Fluid hoses on the moving head of a wire EDM turn corners in plastic elbows. Each elbow has a mounting eye and has to stand off the metal behind it. Design the piece between them; 100 a year are needed.

1. The eye is 20 mm thick and 10 mm wide, with a hole for an M4 screw. The metal behind has an M4 thread.
2. The hose is 12 mm in diameter. Its underside lies 4 mm in front of the elbow's back face.
3. Screw heads 6 mm high stand on the metal in the hose's way. The hose moves with the slides and should pass them with at least 8 mm to spare.
4. The hose tugs with about 20 N.
5. Water-based fluid drips on everything.

The hose needs 6 + 8 - 4 = 10 mm of stand-off at least. I make the spacer 14 mm long, which leaves 12 mm over the screw heads. An M4 x 40 screw then passes 34 mm of elbow and spacer, and has 6 mm left for the thread behind.

A plain ring does the job, turned and parted off from acetal rod. Acetal does not rust and hardly swells in the fluid. The outside is 10 mm, the same as the eye, so it supports the eye's full width without standing out. The bore of 4.5 mm lets the screw through freely.

The part in FreeCAD (millimetres):

```python
"""Hose spacer."""

import FreeCAD as App
import Part
from FreeCAD import Vector

HOSE_SPACER = 14
CLEARANCE = {3: 3.4, 4: 4.5, 5: 5.5, 6: 6.6, 8: 9, 10: 11, 12: 13.5, 16: 17.5}
BACK = Vector(0, 1, 0)


def ring(inside, outside, span):
    base = BACK * min(span)
    length = abs(span[1] - span[0])
    outer = Part.makeCylinder(outside / 2, length, base, BACK)
    bore = Part.makeCylinder(inside / 2, length, base, BACK)
    return outer.cut(bore)


result = ring(CLEARANCE[4], 10, (-HOSE_SPACER, 0))
Part.show(result)
```
